This panel closes the left flank of a robot's torso, between chest and back panels. Datum: body axis at the floor; x left, y rearward.

- Chest and back panels are 2.5 mm thick and lap over it with 0.2 mm of glue or play. Their outer surface (half width / front / back): 123/97/89 at 865, 113/96/78 at 980, 143/121/83 at 1,125, 162/105/81 at 1,232. Their edges run from x = 67 at the waist to x = 139 at the armpit.
- It stands on a waist plate at 853, round a rim 8 mm high that clears a 2.5 mm wall by 0.4 mm.
- The arm bolts through it to an inner bracket, on a plane through (141, 0, 1200) that leans outward 6° toward the top. On that plane, from its centre: M6 at 30 above, 30 below and 34 forward; a 22 mm lead passage 8 forward.
- The back panel's M4 screws: x = 57 at 900, x = 80 at 1,205. They pass through this panel into threaded blocks, 16 mm across and 9 mm high, glued to its inner face.
- Visible. 200 a year.

Front, flank and back of this side are one continuous skin, so I form them as one deep shell in ABS, with a 2.5 mm wall. It is open toward the body's middle and narrows outward, so it draws off sideways. The draw stretches the sheet to about 1.8 times its area: 2.5 mm sheet would end near 1.4 mm, so I start from 5 mm, which leaves about 2.8 mm on average.

The outer face has to fit under the neighbouring panels, so the forming tool is hollow and shapes that face. It lies 2.7 mm inside their outer surface: their wall plus the glue line. The trimmed edge stands at x = 46, which gives at least 21 mm of lap behind their edges.

The shoulder is a true flat, leaning 6°, so the arm and its bracket clamp the sheet evenly between them. The arm's load goes through the screws into the bracket, and the shell only has to bear the clamping. Three 6.6 mm holes, the 22 mm lead passage and two 4.5 mm holes for the back panel are drilled after trimming. The foot is cut 0.1 mm above the waist plate. The wall stays thickest near the opening, and over 2.9 mm it would foul the waist plate's rim, so the foot is pared inside to 2.5 mm over its lowest 10 mm.

CAD program (CadQuery, mm):

```python
"""Left side panel."""

import math
import cadquery as cq

WALL = 2.5
BOND = 0.2
LAP, BUTT = WALL + BOND, BOND / 2  # BUTT: what a trimmed edge stands back from its seam
WAIST_Z = 853
TORSO_SPLIT, TORSO_FULL = 3, 2.4
TORSO_ROWS = [(835, 129, -102, 94), (865, 123, -97, 89), (915, 114, -92, 80), (980, 113, -96, 78), (1060, 124, -111, 82), (1125, 143, -121, 83), (1185, 158, -120, 83),
              (1232, 162, -105, 81), (1262, 158, -81, 73), (1283, 136, -52, 55), (1294, 100, -23, 30), (1298, 46, -1, 7)]  # z, half width, front, back
SHOULDER_X, SHOULDER_Z, SHOULDER_LEAN = 141, 1200, 6
SIDE_EDGE_X = 46
BACK_SCREWS = [(57, 900), (80, 1205)]
ARM_CABLE_D = 22
SHOULDER_SCREWS, SHOULDER_CABLE = ((0, 30), (0, -30), (-34, 0)), (-8, 0)  # y, z on the shoulder's face
CLEAR = {3: 3.4, 4: 4.5, 5: 5.5, 6: 6.6}
BORE_DEPTH = 12  # to each side of the face
LEAN = math.radians(SHOULDER_LEAN)
SHOULDER = cq.Plane(origin=(SHOULDER_X, 0, SHOULDER_Z), xDir=(0, 1, 0), normal=(math.cos(LEAN), 0, -math.sin(LEAN)))  # the normal points out of the shoulder's face


def eased(rows, count):
    """Rows at even steps on a smooth curve through the given ones."""
    steps = [math.dist(a, b) for a, b in zip(rows, rows[1:])]
    rates = [[(v - u) / h for u, v in zip(a, b)] for a, b, h in zip(rows, rows[1:], steps)]
    slopes = [rates[0], *([(p * k + q * h) / (h + k) for p, q in zip(a, b)] for a, b, h, k in zip(rates, rates[1:], steps, steps[1:])), rates[-1]]
    out = []
    for i in range(count):
        s, k = i * sum(steps) / (count - 1), 0
        while k < len(steps) - 1 and s > steps[k]:
            s, k = s - steps[k], k + 1
        t, h = s / steps[k], steps[k]
        out.append([(1 + 2 * t) * (1 - t) ** 2 * a + t * (1 - t) ** 2 * h * p + t * t * (3 - 2 * t) * b + t * t * (t - 1) * h * q for a, b, p, q in zip(rows[k], rows[k + 1], slopes[k], slopes[k + 1])])
    return out


BEARINGS = [15 * k for k in range(3, 27)]


def oval(z, half, front, back, y=0, full=2):
    """A section as 24 points: widest on the line through y, reaching front and back from it; full is 2 for an ellipse."""
    points = []
    for bearing in BEARINGS:
        s, c = math.sin(math.radians(bearing)), math.cos(math.radians(bearing))
        r = (abs(s) ** full + abs(c) ** full) ** (-1 / full)
        depth = (back - front) / 2 + (back + front) / 2 * math.tanh(3 * c) / math.tanh(3)
        points.append(cq.Vector(half * r * s, y + depth * r * c, z))
    return points


def skin(sections, out=0.0):
    """The solid lofted through the level sections, grown by out along its normals."""
    wires = []
    for i, ring in enumerate(sections):
        below, above = sections[max(i - 1, 0)], sections[min(i + 1, len(sections) - 1)]
        points = [p + (above[k] - below[k]).cross(ring[(k + 1) % len(ring)] - ring[k - 1]).normalized() * out for k, p in enumerate(ring)]
        if i in (0, len(sections) - 1):  # the ends stay flat
            level = sum(p.z for p in points) / len(points)
            points = [cq.Vector(p.x, p.y, level) for p in points]
        edge = cq.Edge.makeSpline(points, periodic=True, parameters=list(range(len(points) + 1)))
        wires.append(cq.Wire.assembleEdges([edge]))
    return cq.Solid.makeLoft(wires)


def torso_skin(out=0.0):
    return skin([oval(z, a, front - TORSO_SPLIT, back - TORSO_SPLIT, y=TORSO_SPLIT, full=TORSO_FULL) for z, a, front, back in eased(TORSO_ROWS, 34)], out)


def on_torso(torso, x, z):
    """Where a line towards the back leaves the torso: a plane with its normal along the skin's."""
    line = cq.Edge.makeLine(cq.Vector(x, 0, z), cq.Vector(x, 500, z))
    hit = max(line.intersect(torso).Vertices(), key=lambda v: v.Center().y)
    face = min(torso.Faces(), key=hit.distance)
    return cq.Plane(origin=hit.Center(), normal=face.normalAt(hit.Center()))


def side_body(depth):
    """The torso under its chest and back panels, with the left shoulder's flat."""
    flat = (
        cq.Workplane(SHOULDER)
        .workplane(offset=-depth)
        .center(0, 10)
        .rect(1000, 280)
        .extrude(100 + depth)
    )
    return cq.Workplane(obj=torso_skin(-LAP - depth)).cut(flat)


def make_left_side_panel():
    side = cq.Workplane(origin=(SIDE_EDGE_X, 0, WAIST_Z + BUTT)).box(500, 1000, 1200, centered=(False, True, False))
    panel = side_body(0).intersect(side).cut(side_body(WALL))

    screws = cq.Workplane(SHOULDER).pushPoints(SHOULDER_SCREWS).circle(CLEAR[6] / 2).extrude(BORE_DEPTH, both=True)
    cable = cq.Workplane(SHOULDER).center(*SHOULDER_CABLE).circle(ARM_CABLE_D / 2).extrude(BORE_DEPTH, both=True)
    panel = panel.cut(screws).cut(cable)

    torso = torso_skin()
    for x, z in BACK_SCREWS:
        panel = panel.cut(cq.Workplane(on_torso(torso, x, z)).circle(CLEAR[4] / 2).extrude(BORE_DEPTH, both=True))
    return panel


result = make_left_side_panel()
```
